- Guard between a robot's drive wheel and its thin outer skin. It backs the skin at a seam, and keeps the wheel out of two scanner slots.
- Datum: floor under the axle, on the robot's centre line; x along the robot, y outboard, z up.
- Wheel: 175 across, axle at z = 87.5, outer face y = 198, screw heads to y = 199.3. It rises 8 and falls 5.
- Skin's inner face: y = 208. The slots begin at x = ±113, z = 130 to 170.
- Base plate: top z = 30, out to y = 207, open for the wheel between x = ±82. Screws can enter from below.
- Side panel: outer face y = 188. Its screws pass through it into M5 threads in the welded walls behind, the lower ones at x = ±126, z = 208, scattered by about 0.5.
- A suspension arm passes at y = 120 to 144, up to z = 103. A frame rib's face stands at y = 100.
- A 100 N push on the skin must not reach the wheel.
- 400 a year; the wheel must come out with hand tools.

Between the wheel's screw heads and the skin there are 8.7 mm. A 3 mm plate of 5052-H32, laser-cut and folded, takes the space from y = 204 to 207: 1 mm behind the skin, 4.7 clear of the heads and 6 of the tread. I estimate that 100 N at axle height bends it 0.3 mm, still to be tested.

Wings fold inward with their outer faces at x = ±110, just short of the slots. Below z = 110 they stop at y = 150 to let the suspension arm pass. Above it they reach on to y = 103, close to the rib, and shut off the wheel at slot height.

Two feet, 18 mm wide, stand on the base plate beside the wheel opening, with M5 clinch nuts for screws from below. Two ears lie on the side panel and share its lower screws; their 6.6 mm holes take up the scatter. Four screws free the guard. It is symmetrical fore and aft, so the same part fits left and right.

The part in FreeCAD (millimetres):

```python
"""Wheel arch. Drawn on the right. Its feet stand on the base plate, and its ears lie under the side panel's lower screws."""

import FreeCAD as App
import Part
from FreeCAD import Vector

LENGTH = 700
CLEAR = {3: 3.4, 4: 4.5, 5: 5.5, 6: 6.6, 8: 9}
CLINCH = {3: 4.2, 4: 5.4, 5: 6.4, 6: 8.7, 8: 10.5}
BASE_Z = 25
BASE_T = 5
BASE_TOP = BASE_Z + BASE_T
SHOULDER_Z = 190
SHOULDER_Y = 186
PANEL_T, PANEL_HALF, PANEL_SCREW_X, PANEL_SCREW_ZS, PANEL_EDGE = 2, 139, 126, (208, 354), 12
ARCH_T, ARCH_Y, ARCH_X = 3, 207, 110
ARCH_WING_Y, ARCH_REACH_Y, ARCH_REACH_Z = 150, 103, 110  # over the suspension arm the wings reach on, to 3 short of the rib
ARCH_FOOT_X, ARCH_FOOT_W, ARCH_FOOT_END, ARCH_SCREW_Y = 92, 18, 177, 187
LAMP_Y = SHOULDER_Y + PANEL_T
UP = Vector(0, 0, 1)
BOTH = (-1, 1)


def folded(points, t, normal):
    """The section of a folded sheet about its mid-line; the inside radius is one thickness."""
    r = 1.5 * t
    edges = []
    # up one side of the sheet and back down the other; all folds are square
    for path in (points, points[::-1]):
        dirs = [(q - p).normalize() for p, q in zip(path, path[1:])]
        sides = [normal.cross(d) * (t / 2) for d in dirs]
        here = path[0] + sides[0]
        for i, corner in enumerate(path[1:-1]):
            before, after = corner - dirs[i] * r, corner + dirs[i + 1] * r
            centre = before + dirs[i + 1] * r
            start, end = before + sides[i], after + sides[i + 1]
            middle = centre + (corner - centre).normalize() * (start - centre).Length
            edges.append(Part.LineSegment(here, start).toShape())
            edges.append(Part.Arc(start, middle, end).toShape())
            here = end
        tip = path[-1] + sides[-1]
        edges.append(Part.LineSegment(here, tip).toShape())
        edges.append(Part.LineSegment(tip, path[-1] - sides[-1]).toShape())
    return Part.Face(Part.Wire(edges))


def holes(points, d, direction, depth=LENGTH):
    return [Part.makeCylinder(d / 2, depth, p, direction) for p in points]


t, face, wing, ear = ARCH_T, ARCH_Y - ARCH_T / 2, ARCH_X - ARCH_T / 2, LAMP_Y + ARCH_T / 2
bottom, ear_z = BASE_TOP + 2 * t, PANEL_SCREW_ZS[0]
bands = (([(wing, ARCH_WING_Y)], bottom, ARCH_REACH_Z), ([(wing, ARCH_REACH_Y)], ARCH_REACH_Z, SHOULDER_Z),
         ([(wing, ear + 1.5 * t)], SHOULDER_Z, ear_z - PANEL_EDGE), ([(PANEL_HALF, ear), (wing, ear)], ear_z - PANEL_EDGE, ear_z + PANEL_EDGE))

parts = []
for ends, z0, z1 in bands:
    half = ends + [(wing, face)]
    points = [Vector(x, y, z0) for x, y in half + [(-x, y) for x, y in half[::-1]]]
    parts.append(folded(points, t, UP).extrude(UP * (z1 - z0)))
for s in BOTH:
    x = s * ARCH_FOOT_X - ARCH_FOOT_W / 2
    foot = [Vector(x, face, bottom + t), Vector(x, face, BASE_TOP + t / 2), Vector(x, ARCH_FOOT_END, BASE_TOP + t / 2)]
    parts.append(folded(foot, t, Vector(1, 0, 0)).extrude(Vector(ARCH_FOOT_W, 0, 0)))
arch = parts[0].multiFuse(parts[1:]).removeSplitter()

cuts = holes([Vector(s * ARCH_FOOT_X, ARCH_SCREW_Y, 0) for s in BOTH], CLINCH[5], UP)
cuts += holes([Vector(s * PANEL_SCREW_X, 0, ear_z) for s in BOTH], CLEAR[6], Vector(0, 1, 0))  # M5, with room for the scatter of the welded walls
arch = arch.cut(cuts)

result = arch
Part.show(result)
```
